The fork slider of a reach truck hangs over a cross bar, and needs a rear edge that keeps its top from being pulled off forward by 44 kN. From the cross bar's rear face and top, a plastic wear strip 8 mm thick, 20 mm high and 560 mm long lies on that face, level with the top; the slider's own 640 mm long bar, to which this part belongs, has its underside 8 mm up. Two frame uprights stand 30 mm behind the face, and their shoulders in between lie 23 mm below the top; the slider moves 80 mm to either side past them. The welded neighbours scatter by ±1.1 mm, the strip must be greased from behind through nipples 3 mm high, and 200 are made a year.

The slot decides the section. From the strip's back at 8 mm to the uprights at 30 there are 22 mm. Of these, 1.5 mm are play, more than the scatter of 1.1, and 15 mm are the lip. The grease nipples take 3 mm more, and 2.5 mm are left to the uprights.

In height it is 25 mm, from the slider's bar down to 17 mm below the cross bar's top, 6 mm above the shoulders.

So it is a plain 15 × 25 mm flat bar of S355, sawn to 640 mm and welded under the slider's bar. The 44 kN acts about 18 mm below the weld: 792 N m on 640 × 15² / 6 = 24,000 mm³, or 33 MPa if it spreads evenly. The full length also keeps the strip's pressure low, at about 5 MPa.

Two 6 mm holes, 80 mm to either side of the middle, are tapped through at the strip's mid-height for the nipples.

CAD program (OpenSCAD, mm):

```openscad
// Hook lip, drawn lying along z from 0 with its section centred on that axis: x runs forward to the cross bar, y down.
// BAR_X (the cross bar's rear face) and TOP_BAR's first number (its underside) are measured from the truck's origin.

$fn = 96;
eps = 0.01;

BAR_X = 922;
TOP_BAR = [359, 60, 640];
STRIP = [560, 20, 8];
NIPPLE_Y = [-80, 80];
HOOK_PLAY = 1.5;  // behind the rear strip: the two weldments and the strips scatter by 1.1, and the forks' weight draws the lip onto its strip
HOOK_LIP = [15, 25];

TOP_BAR_TOP = TOP_BAR[0] + TOP_BAR[1];
HOOK_LIP_AT = [
    BAR_X - STRIP[2] - HOOK_PLAY - HOOK_LIP[0] / 2,
    -TOP_BAR[2] / 2,
    TOP_BAR_TOP + STRIP[2] - HOOK_LIP[1] / 2
];
LIP_NIPPLES = [
    for (y = NIPPLE_Y)
        [HOOK_LIP_AT[0] - HOOK_LIP[0] / 2, y, TOP_BAR_TOP - STRIP[1] / 2]
];

// A sawn bar along z from 0.
module flat_bar(width, height, length) {
    translate([-width / 2, -height / 2, 0])
        cube([width, height, length]);
}

// A hole forward through the lip, from a point on its rear face given in the truck's frame.
module nipple_bore(d, point) {
    p = point - HOOK_LIP_AT;
    translate([p[0] - eps, -p[2], p[1]])
        rotate([0, 90, 0])
            cylinder(d = d, h = HOOK_LIP[0] + 2 * eps);
}

difference() {
    flat_bar(HOOK_LIP[0], HOOK_LIP[1], TOP_BAR[2]);
    for (nipple = LIP_NIPPLES)
        nipple_bore(6, nipple);
}
```
